Needed: the fitting near the top of a switch blade that joins a copper tube to a screwed contact, takes the worker's stick and stops the blade against a fixed rod. Taking the end of the 22 mm tube as datum, the contact's 27 mm shoulder sits 16 mm above it with an M12 × 1.5 stud pointing down, a 5 mm cross pin lies 13 mm below, and the 10 mm stop rod crosses 11 mm below with its near side 18 mm behind the blade's axis, to be met after 1 mm of overtravel. Guide arms at that height leave 16.7 mm to each side of the axis, the stick's hook needs at least 25 mm of bore and pulls forward with 250 N, both joints are soldered to carry 300 A, and 30,000 are made a year.

The shape combines a sleeve, a pad and a ring, which investment casting gives in one piece. Tin bronze CuSn12 is chosen because it takes solder readily.

The sleeve is 30 mm across where it passes the guide arms and 40 mm long. It's bored 22.15 mm for 24 mm of tube, with a small lead-in, then tapped M12 × 1.5 through the remaining 16 mm. The top is faced for the contact's shoulder, and a 5 mm hole takes the pin.

At the back a pad reaches 17 mm from the axis and so meets the rod after 1 mm. In front the ring has a 30 mm bore and stands 50 mm from the axis, clear of the sleeve for the hook. Its 7 mm section sees about 44 MPa at 250 N (FR/π over the section modulus). A 4 mm web with a round rib along its upper edge ties it to the sleeve.

The model, in build123d:

```python
"""Ferrule, from the middle of the sleeve's open lower end: the tube's end is at z = 24, and the ring lies in front, toward +x."""

from math import cos, radians, sin
from build123d import *

def step(point, length, angle):
    """The point that lies length further on, at angle above +x."""
    return point[0] + length * cos(radians(angle)), point[1] + length * sin(radians(angle))


BOLT_X, BLADE_X = 51, 139
SEAT_D = 22.15
SEAT_LEAD = 0.7
SLEEVE_D, PIN_D, CAST_R = 30, 5, 0.8
FERRULE_L, FERRULE_SEAT, FERRULE_PIN = 40, 24, 11
RING_AT, RING_BORE, RING_ROD = (50, -4.5), 30, 7
STUD_D = 12
BAR_T = 5
BAR_X = 57.5
HOOK_D = 10
HOOK_BACK = 10
HOOK_X = BOLT_X + BAR_X + (BAR_T + HOOK_D) / 2
STOP_GAP = 1  # the blade's overtravel before the pad meets the stop rod


def inside_corners(part):
    """The sharp hollow edges of a casting."""
    def hollow(edge):
        normals = [face.normal_at(edge @ 0.5) for face in part.faces() if edge in face.edges()]
        a, b = normals[0], normals[-1]
        return a.dot(b) < 0.95 and part.part.is_inside(edge @ 0.5 + (a - b).normalized() * 0.05)

    return part.edges().filter_by(hollow)


stock = 0

with BuildPart() as part:
    # Sleeve with a bead at each end
    with BuildSketch(Plane.YZ):
        Rectangle(SLEEVE_D / 2 - 1, FERRULE_L, align=Align.MIN)
        with Locations((SLEEVE_D / 2 - 1, FERRULE_L / 2)):
            Rectangle(2, FERRULE_L - 4)
            with GridLocations(0, FERRULE_L - 5, 1, 2):
                RectangleRounded(3.6, 5, 1.4)
    revolve(axis=Axis.Z)
    # Pad that meets the stop rod and ends the overtravel
    with BuildSketch(Plane.XY.offset(7)), Locations((HOOK_X + HOOK_D / 2 - BLADE_X + STOP_GAP, 0)):
        RectangleRounded(12, HOOK_BACK + 4, 2, align=(Align.MIN, Align.CENTER))
    extrude(amount=FERRULE_L - 7)
    # Web, its rib and the pull ring
    ring_r = (RING_BORE + RING_ROD) / 2
    rib = [(10, FERRULE_L - 5), (19, FERRULE_L - 6), step(RING_AT, ring_r, 128)]
    with BuildSketch(Plane.XZ):
        Polygon((10, 3), (22, 3), step(RING_AT, ring_r, 180), RING_AT, *reversed(rib), align=None)
        with Locations(RING_AT):
            Circle(ring_r, mode=Mode.SUBTRACT)
    extrude(amount=2, both=True)
    with BuildLine(Plane.XZ) as edge:
        FilletPolyline(*rib, radius=6)
    with BuildSketch(edge.wire() ^ 0):
        Circle(3.2)
    sweep()
    with Locations((RING_AT[0], 0, RING_AT[1])):
        Torus(ring_r, RING_ROD / 2, rotation=(90, 0, 0))
    fillet(inside_corners(part), CAST_R)
    with Locations(Rot(180, 0, 0)):
        CounterSinkHole(SEAT_D / 2 - stock, SEAT_D / 2 + SEAT_LEAD, FERRULE_SEAT - stock, 60)
    if not stock:
        Hole(STUD_D / 2)
        with Locations(Pos(0, 0, FERRULE_PIN) * Rot(90, 0, 0)):
            Hole(PIN_D / 2)

result = part.part
```
